This cover closes the underside of an outdoor drone against rain and jets. Datum: x left, y aft, z up from the ground, in mm.

- Frame rim at z 281, 130 wide, its rear edge at y 115.5. Posts tapped M3 end at z 251.8: (±56, −85), (±21, 106), (±57, −32), (0, −62). The last three also take a payload rack from below, whose 80 N pull stays in its screws.
- Clear the arm roots, which start at (±55, −121), heading 27.5° forward of sideways, and (±56, 104), 35.5° aft, both rising 3° outward; the leg pads, y −16 to 40 above z 268; and the nose, ahead of y −124 above z 256, its face at y −130.
- Looking down: 10 mm cameras (−41, 86), (−41, −2), their bar's M2 screws (−50, 31), (−50, 53), bar face at z 255.8; 9 mm ranger eyes (−2, 96), (10, 96); 15 mm lamps at y 76, x 0 and ±24, board screws (±12, 69) at z 256.3; 8 x 14 sockets (±40, −72).
- Air inlet over 600 mm² near (0, −90), covered by a water-repellent mesh, 44 x 36, glued to the floor inside.
- 15,000 a year.

Rain and the frame's posts settle this shape. The 1.8 mm floor lies directly on the metal posts, so they set the gap at the rim. The wall stops 1 mm short of the frame, roots, pads and nose, which squeezes a 1.5 mm foam strip by a third.

PC-ABS is tough and moulds in an open-and-shut tool, with 1 degree of draft on the walls. The lower edge is rounded by 4.5 mm outside and 2.7 mm inside, which keeps the wall even.

The cameras and ranger look out of plinths 2 mm proud of the floor. Each camera hole has a flat that sets the picture's roll. Two 4 mm posts meet the camera bar, and two 4.5 mm bosses carry the lamp board. Nine slots of 2.4 x 32 mm give about 680 mm² of inlet.

The part in FreeCAD (millimetres):

```python
"""Belly cover."""

import math
import FreeCAD as App
import Part
from FreeCAD import Vector

DRAFT = 1
WALL = 1.8
BELLY_Z = 250
SEAM_Z = 281
DECK_Z = 300
HALF_WIDTH = 65
NOSE_Y = -130
CHIN_Z = 256
BELLY_ROUND = 4.5
SEAL_GAP = 1
BELLY_PLAN = [(35, NOSE_Y, 40), (58, -140.4, 8), (HALF_WIDTH, -125, 8), (HALF_WIDTH, 78, 30), (75, 110, 8), (62, 124.3, 8), (38, 115.5, 22)]
BELLY_POSTS = [(-56, -85), (56, -85), (-21, 106), (21, 106)]
RACK_POSTS = [(-57, -32), (57, -32), (0, -62)]
BELLY_EYES, BELLY_RANGER, BELLY_LAMP_Y, PORT_SOCKETS = [(-41, 86), (-41, -2)], (4, 96), 76, [(40, -72), (-40, -72)]
EYE_D, RANGER_D, RANGER_PITCH, LAMP_PITCH, LAMP_SCREWS = 10, 9, 12, 24, [(-12, -7), (12, -7)]
STEREO_BAR = dict(base=88, dip=9, screws=22)
EYE_DEPTH = 4
LOUVRES, LOUVRE_PITCH, LOUVRE_Y, SERVICE_CAP = 9, 4.5, -90, (0, 44)
LENS_FLAT = 0.8
FRONT_ARM = dict(hinge=(97, -143, 266), heading=-27.5, seam=-47)
REAR_ARM = dict(hinge=(85, 124.5, 272), heading=35.5, seam=-36)
ARM_RISE = 3
SKID_Y = 12


def row_of(count, pitch):
    return [(k - (count - 1) / 2) * pitch for k in range(count)]


def both_sides(half):
    return [*half, *[(-x, *rest) for x, *rest in reversed(half)]]


def inset(points, by):
    """An anticlockwise polygon with every side moved inward."""
    moved = []
    for before, here, after in zip([points[-1], *points], points, [*points[1:], points[0]]):
        a = (Vector(*here) - Vector(*before)).normalize()
        b = (Vector(*after) - Vector(*here)).normalize()
        shift = Vector(-a.y - b.y, a.x + b.x, 0) * (by / (1 + a.dot(b)))
        moved.append((here[0] + shift.x, here[1] + shift.y))
    return moved


def blended(corners, by=0, z=0):
    """An anticlockwise outline of (x, y, radius), each corner with its own blend, moved inward by so much."""
    points = [Vector(x, y, z) for x, y in inset([corner[:2] for corner in corners], by)]
    bends = []
    for before, here, after, corner in zip([points[-1], *points], points, [*points[1:], points[0]], corners):
        if not corner[2]:
            bends.append([here])
            continue
        a, b = (here - before).normalize(), (after - here).normalize()
        turn = math.atan2(a.x * b.y - a.y * b.x, a.dot(b))
        radius = corner[2] - math.copysign(by, turn)  # hollow corners widen
        reach = radius * math.tan(abs(turn) / 2)
        middle = here + (b - a).normalize() * (radius / math.cos(turn / 2) - radius)
        bends.append([here - a * reach, middle, here + b * reach])
    edges = []
    for last, bend in zip([bends[-1], *bends], bends):
        edges.append(Part.LineSegment(last[-1], bend[0]).toShape())
        if len(bend) == 3:
            edges.append(Part.Arc(*bend).toShape())
    return Part.Wire(edges)


def narrowing(start, end, draft):
    return abs(end - start) * math.tan(math.radians(draft))


def pad(corners, start, end, draft=0):
    """Extrudes an outline from start to end along z, narrowing by the draft as it goes."""
    if not draft:
        return Part.Face(blended(corners, 0, min(start, end))).extrude(Vector(0, 0, abs(end - start)))
    return Part.makeLoft([blended(corners, 0, start), blended(corners, narrowing(start, end, draft), end)], True, True)


def span(u0, u1, v0, v1, radius=0):
    return [(u0, v0, radius), (u1, v0, radius), (u1, v1, radius), (u0, v1, radius)]


def rects(width, height, radius, spots, start, end, draft=0):
    return [pad(span(x - width / 2, x + width / 2, y - height / 2, y + height / 2, radius), start, end, draft) for x, y in spots]


def discs(diameter, spots, start, end, draft=0):
    radius, height, along = diameter / 2, abs(end - start), Vector(0, 0, end - start)
    if not draft:
        return [Part.makeCylinder(radius, height, Vector(x, y, start), along) for x, y in spots]
    tip = radius - narrowing(start, end, draft)
    return [Part.makeCone(radius, tip, height, Vector(x, y, start), along) for x, y in spots]


def slot(a, b, width, z):
    """The outline of a slot along x."""
    r = width / 2
    (x0, y), (x1, _) = a, b
    return Part.Wire([
        Part.LineSegment(Vector(x0, y - r, z), Vector(x1, y - r, z)).toShape(),
        Part.Arc(Vector(x1, y - r, z), Vector(x1 + r, y, z), Vector(x1, y + r, z)).toShape(),
        Part.LineSegment(Vector(x1, y + r, z), Vector(x0, y + r, z)).toShape(),
        Part.Arc(Vector(x0, y + r, z), Vector(x0 - r, y, z), Vector(x0, y - r, z)).toShape(),
    ])


def arm_frame(arm, hand):
    """At the fold, x along the arm; hand is 1 on +x, the aircraft's left."""
    x, y, z = arm["hinge"]
    heading = App.Rotation(Vector(0, 0, 1), 90 + hand * (arm["heading"] - 90))
    return App.Placement(Vector(hand * x, y, z), heading * App.Rotation(Vector(0, 1, 0), -ARM_RISE))


CORNERS = [(FRONT_ARM, 1), (FRONT_ARM, -1), (REAR_ARM, 1), (REAR_ARM, -1)]


def ranger_eyes(spot):
    return [(spot[0] + s, spot[1]) for s in row_of(2, RANGER_PITCH)]


def keyed(diameter, spots, start, end):
    """A lens barrel's hole, with the flat that sets the camera's roll"""
    holes = []
    for (x, y), hole in zip(spots, discs(diameter, spots, start, end)):
        flat = Part.makeBox(2 * diameter, diameter / 2 + LENS_FLAT, end - start, Vector(x - diameter, y - diameter, start))
        holes.append(hole.cut(flat))
    return holes


def bar_screws(bar):
    x, y = BELLY_EYES[0]
    return [(x - bar["dip"], y - bar["base"] / 2 + s) for s in row_of(2, bar["screws"])]


def leg_pad(by=0):
    top = DECK_Z - WALL + 1
    return inset([(SKID_Y - 28, top), (SKID_Y - 26, 268), (SKID_Y + 26, 268), (SKID_Y + 28, top)], -by)


def lamp_spots(y):
    return [(x, y) for x in row_of(3, LAMP_PITCH)]


def belly_notches(by=SEAL_GAP):
    """Where the belly ends, so much short of the arm roots, the nose's chin and the leg pads."""
    roots = []
    for arm, hand in CORNERS:
        start = arm["seam"] - by
        root = Part.makeBox(-start, 70, 70, Vector(start, -35, -35))
        roots.append(root.transformed(arm_frame(arm, hand).toMatrix()))
    pads = []
    for x in (58, -70):
        points = [Vector(x, y, z) for y, z in leg_pad(by)]
        pads.append(Part.Face(Part.makePolygon([*points, points[0]])).extrude(Vector(12, 0, 0)))
    tips = [pad(span(x, x + 19, -125, -100), SEAM_Z + 1, BELLY_Z + BELLY_ROUND + 0.5, 8.5) for x in (56, -75)]  # blunt the side walls' ends; the seal runs on
    chin = Part.makeBox(120, 26, DECK_Z - CHIN_Z + by, Vector(-60, NOSE_Y - 20, CHIN_Z - by))
    return [*roots, *pads, *tips, chin]


def belly_form(wall):
    """The belly's skin, or the room that a wall leaves in it."""
    plan, top, bottom = both_sides(BELLY_PLAN), SEAM_Z + 1, BELLY_Z + wall
    form = Part.makeLoft([blended(plan, wall, top), blended(plan, wall + narrowing(top, bottom, DRAFT), bottom)], True, True)
    return form.makeFillet(BELLY_ROUND - wall, [e for e in form.Edges if e.CenterOfMass.z < bottom + 0.01])


def belly_shell(gap):
    """The belly's wall, ending so far short of frame, roots, chin and pads."""
    shell = belly_form(0).cut(belly_form(WALL))
    shell = shell.cut(Part.makeBox(200, 300, DECK_Z - SEAM_Z + gap, Vector(-100, -150, SEAM_Z - gap)))
    return shell.cut(belly_notches(gap))


floor = BELLY_Z + WALL
belly = belly_shell(SEAL_GAP)
# Sensor plinths, air inlet between two ribs, label field, and blind relief for looks only: rails, a round cap and a panel seam, which neither open nor hold anything
belly = belly.fuse(discs(15, BELLY_EYES, BELLY_Z, BELLY_Z - 2, 15))
ranger_tip = 14 - 2 * narrowing(BELLY_Z, BELLY_Z - 2, 15)
belly = belly.fuse(Part.makeLoft([slot(*ranger_eyes(BELLY_RANGER), 14, BELLY_Z), slot(*ranger_eyes(BELLY_RANGER), ranger_tip, BELLY_Z - 2)], True, True))
belly = belly.cut(rects(2.4, 32, 1, [(x, LOUVRE_Y) for x in row_of(LOUVRES, LOUVRE_PITCH)], BELLY_Z, floor))
belly = belly.fuse(rects(1.6, 48, 0.7, [(-26, LOUVRE_Y - 8), (26, LOUVRE_Y - 8)], BELLY_Z, BELLY_Z - 1.2, 10))
belly = belly.fuse(rects(10, 54, 3, [(-16, 2), (16, 2)], BELLY_Z, BELLY_Z - 1, 10))
belly = belly.cut(rects(3.5, 32, 1.5, [(-16, -5), (16, -5)], BELLY_Z - 1, BELLY_Z + 0.4))
belly = belly.cut(discs(3, [(x, 23) for x in (-18.2, -13.8, 13.8, 18.2)], BELLY_Z - 1, BELLY_Z + 0.4))
belly = belly.fuse(discs(17, [SERVICE_CAP], BELLY_Z, BELLY_Z - 2, 15))
belly = belly.cut(discs(13.5, [SERVICE_CAP], floor, BELLY_Z, 15))
belly = belly.cut(rects(24, 12, 1, [(25, 47)], BELLY_Z, BELLY_Z + 0.5))
belly = belly.cut(rects(112, 1.2, 0, [(0, 61)], BELLY_Z, BELLY_Z + 0.5))
lamp_bosses = [(x, BELLY_LAMP_Y + y) for x, y in LAMP_SCREWS]
belly = belly.fuse(discs(4.6, lamp_bosses, floor, floor + 4.5, DRAFT))
belly = belly.cut(discs(1.7, lamp_bosses, floor - 0.4, floor + 4.5))
belly = belly.cut(discs(15.2, lamp_spots(BELLY_LAMP_Y), BELLY_Z, floor))
belly = belly.cut(keyed(EYE_D + 0.1, BELLY_EYES, BELLY_Z - 2, floor))
# Two posts on the floor, through which screws from below draw the camera bar down.
belly = belly.fuse(discs(4.8, bar_screws(STEREO_BAR), floor, floor + EYE_DEPTH, DRAFT))
belly = belly.cut(discs(2.4, bar_screws(STEREO_BAR), BELLY_Z, floor + EYE_DEPTH))
belly = belly.cut(discs(RANGER_D + 0.2, ranger_eyes(BELLY_RANGER), BELLY_Z - 2, floor))
belly = belly.cut(rects(8.2, 14.2, 2, PORT_SOCKETS, BELLY_Z, floor))
belly = belly.cut(discs(3.4, BELLY_POSTS + RACK_POSTS, BELLY_Z, floor))

result = belly.removeSplitter()
Part.show(result)
```
